A drone's hub is an eight-sided box: two 3 mm aluminium plates, 63.5 mm apart, with flat edges 470 mm from the centre. Design the panel that closes one side and keeps the plates' edges at that distance.

Both plates have holes 457 mm from the centre, 115 mm to either side of the panel's middle: 4.2 mm in the lower plate, 4.5 mm in the upper. The lower plate stays on for life. The upper one must come off from above, when no hand reaches inside.

Arm blocks at the corners leave 305 mm between them at 450 mm from the centre, and 318 mm at 465 mm, where they end. Ribs inside end at 445 mm. The arm blocks carry the flight loads; the panel takes knocks and rain. We need 350 a year.

The panel has to join two plates and close the gap between them, so it is a channel: a 63.5 mm web with a flange against each plate. I laser-cut it from 1.52 mm 5052-H32 and bend it at an inside radius of 1.6 mm, which this alloy takes without cracking.

The web's face stands at 468.5 mm, just inside the plates' edges. The flanges reach 20 mm inward and end 3.5 mm short of the ribs. At 300 mm long, the panel clears the arm blocks by about 2 mm at the flanges' inner corners, where they come closest. The blocks end just short of the web, 318 mm apart, so the panel alone would leave a slot of some 9 mm open to the rain at each end. I close each slot with a strip of soft closed-cell foam rubber, 15 mm thick, 20 mm wide and as long as the gap is high. It is glued to the web's inner face once the arm blocks are in, and before the upper plate goes on, and stands 8 mm past the web's end. At the strip's inner face the arm block leaves it only about 4 mm, so the foam is pressed against the block's side.

The lower flange has 4.2 mm holes for rivets, since that joint is never undone. The upper one has 5.4 mm holes for M4 clinch nuts, so that a screw from above finds its thread in the closed hub.

CAD program (CadQuery, mm):

```python
"""Rim panel; x counts outward from the web's outer face, which stands 468.5 from the hub's centre, and z from the middle of the gap."""

import cadquery as cq

GAP = 63.5
SHEET_T = 1.52
BEND_R = 1.6
FLOOR, ROOF = -GAP / 2, GAP / 2
RIVET_HOLE, CLINCH_HOLE = 4.2, {3: 4.2, 4: 5.4, 5: 6.4}
RIM_R, RIM_L, RIM_FLANGE = 468.5, 300, 20  # foam strips, glued in at assembly, close the slots between the panel's ends and the arm blocks
RIM_SPOTS = [(457, -115), (457, 115)]


def holes(z, spots, d, depth):
    """Holes that go down from a plane."""
    return cq.Workplane("XY", origin=(0, 0, z)).pushPoints(spots).circle(d / 2).extrude(-depth)


def rounded_block(web, height, radius):
    """A block from the flanges' tips to web, with its long edges at the web rounded."""
    return (
        cq.Workplane("XY", origin=(-RIM_FLANGE, 0, 0))
        .box(RIM_FLANGE + web, RIM_L, height, centered=(False, True, True))
        .edges("|Y and >X")
        .fillet(radius)
    )


def channel():
    """A bent channel as high as the hub's gap: the web's outer face lies at x = 0, the flanges reach inward."""
    outside = rounded_block(0, GAP, BEND_R + SHEET_T)
    inside = rounded_block(-SHEET_T, GAP - 2 * SHEET_T, BEND_R)
    return outside.cut(inside)


spots = [(x - RIM_R, y) for x, y in RIM_SPOTS]
panel = (
    channel()
    .cut(holes(ROOF, spots, CLINCH_HOLE[4], SHEET_T))
    .cut(holes(FLOOR + SHEET_T, spots, RIVET_HOLE, SHEET_T))
)

result = panel
```
